This upright carries the inlet side of a self-winding hose reel's drum. Datums: the drum axis and the face towards the drum. Angles run from straight up towards the back.

- Base: flat steel top, 134 mm wide, 296 below the axis. The upright is welded to it.
- Drum side: a 10 mm thick bearing housing with six M5 on radius 24 from 0°, two 5 mm dowels on that radius at 90° and 270°, and two M6 on radius 63 at 188° and 224°. Hold in its bearing's 37 mm outer ring; clear the 28.8 mm inner ring.
- Outside: a guide arm on four M6, radius 41, at 89°, 179°, 269° and 359°. Its lower edge passes 124 below the axis, 62 in front.
- The drum turns 12 mm from the datum face.

Loads: 103 N·m about the axis from the arm; 200 N down, 54 mm outside the datum face, taken without help from the drum's far support. Outdoors, wet. 3,000 a year.

The load outside the plate bends it in its weak direction, so stiffness matters more than strength. I use 3 mm S235, laser cut, pressed and folded, welded to the base, then powder coated.

Both long edges fold outward, 24 mm deep, away from the drum. The front fold stops 140 mm below the axis, 16 mm below the arm. A pressed rib stiffens the middle. It stands 3 mm towards the drum and leaves 9 mm.

Above the folds the plate is plain and 112 mm wide. At the M6 hole there, 200 N × 54 mm on 158 mm³ gives 68 MPa, well under the 235 MPa yield.

The 34 mm axle hole laps the bearing's outer ring by 1.5 mm all round and clears the inner ring by 2.6 mm. The dowel holes are 5.2 mm and are plugged while the plate is coated: powder 0.06 to 0.1 mm thick would leave 5.0 to 5.08 mm, too tight for a pair of 5 mm dowels. A 6.6 mm drain hole sits low in the rib.

The part in CadQuery (millimetres):

```python
"""Near pedestal."""

import math
import cadquery as cq

PLATE, BEND_R = 3, 3
AXLE_H = 318
BASE_H = 22
PEDESTAL_R, PEDESTAL_FLANGE, FLANGE_CORNER = 56, 24, 12
BACK_FLANGE_TOP, FRONT_FLANGE_TOP = 265, 178
RIB_W, RIB_DEPTH, RIB_FROM, RIB_TO, DRAIN_H = 56, 3, 60, 200, 45
AXLE_HOLE = 34
M5_CLEAR = 5.5
M6_CLEAR = 6.6
HOUSING_SCREW_R, HOUSING_SCREWS, ARM_SCREW_R, ARM_SCREWS = 24, 6, 41, 4
DOWEL_CLEAR = 5.2
ARM_DROP = 46
POST_R, PAWL_AT, POST_STEP = 63, 270 - ARM_DROP, 36
ARBOR_D = 36
ARBOR_PLAY = 0.5


def polar(r, degrees):
    return r * math.cos(math.radians(degrees)), r * math.sin(math.radians(degrees))


def flange(length, height):
    """A flange folded up from a plate's edge, which runs from the origin along X."""
    outer = BEND_R + PLATE
    mid = math.sqrt(0.5)
    return (
        cq.Workplane("YZ")
        .moveTo(0, 0)
        .threePointArc((outer * mid, outer - outer * mid), (outer, outer))
        .lineTo(outer, height)
        .lineTo(BEND_R, height)
        .lineTo(BEND_R, outer)
        .threePointArc((BEND_R * mid, outer - BEND_R * mid), (0, PLATE))
        .close()
        .extrude(length)
        .edges("|Y").edges(">Z").edges(">X")
        .fillet(FLANGE_CORNER)
    )


def rib(rise):
    """The pedestal's stiffening rib as a solid that hangs under z = rise."""
    width = RIB_W - rise / 2
    return (
        cq.Workplane("XY", origin=((RIB_FROM + RIB_TO) / 2 - AXLE_H, 0, rise - RIB_DEPTH))
        .slot2D(RIB_TO - RIB_FROM + width, width)
        .extrude(RIB_DEPTH, taper=-60)
    )


HOUSING_SPOTS = [polar(HOUSING_SCREW_R, k * 360 / HOUSING_SCREWS) for k in range(HOUSING_SCREWS)]
DOWELS, POSTS = [polar(HOUSING_SCREW_R, at) for at in (90, 270)], [polar(POST_R, at) for at in (PAWL_AT, PAWL_AT - POST_STEP)]


def pedestal_holes(near):
    """(diameter, x, y) of each plain hole; the axle is at the origin and +X is up."""
    holes = [(M6_CLEAR, DRAIN_H - AXLE_H, 0), *[(M6_CLEAR, *polar(ARM_SCREW_R, PAWL_AT + 45 + k * 360 / ARM_SCREWS)) for k in range(ARM_SCREWS)]]
    if near:
        return holes + [(d, *at) for d, spots in ((AXLE_HOLE, [(0, 0)]), (M5_CLEAR, HOUSING_SPOTS), (DOWEL_CLEAR, DOWELS), (M6_CLEAR, POSTS)) for at in spots]
    return holes + [(ARBOR_D + ARBOR_PLAY, 0, 0)]


near = True

foot = BASE_H - AXLE_H
back, front = (
    flange(top - BASE_H, PEDESTAL_FLANGE).translate((foot, PEDESTAL_R, 0))
    for top in (BACK_FLANGE_TOP, FRONT_FLANGE_TOP)
)
upright = (
    cq.Workplane("XY")
    .moveTo(0, PEDESTAL_R)
    .lineTo(foot, PEDESTAL_R)
    .lineTo(foot, -PEDESTAL_R)
    .lineTo(0, -PEDESTAL_R)
    .threePointArc((PEDESTAL_R, 0), (0, PEDESTAL_R))
    .close()
    .extrude(PLATE)
    .union(rib(0))
    .cut(rib(PLATE))
    .union(back)
    .union(front.mirror("XZ"))
)
for d, x, y in pedestal_holes(near):
    upright = upright.cut(cq.Workplane("XY").moveTo(x, y).circle(d / 2).extrude(PEDESTAL_FLANGE, both=True))
if not near:
    # only on the upright at the drum's other end: holes tapped M5
    upright = upright.cut(cq.Workplane("XY").pushPoints(HOUSING_SPOTS).circle(5 / 2).extrude(PEDESTAL_FLANGE, both=True))

result = upright
```
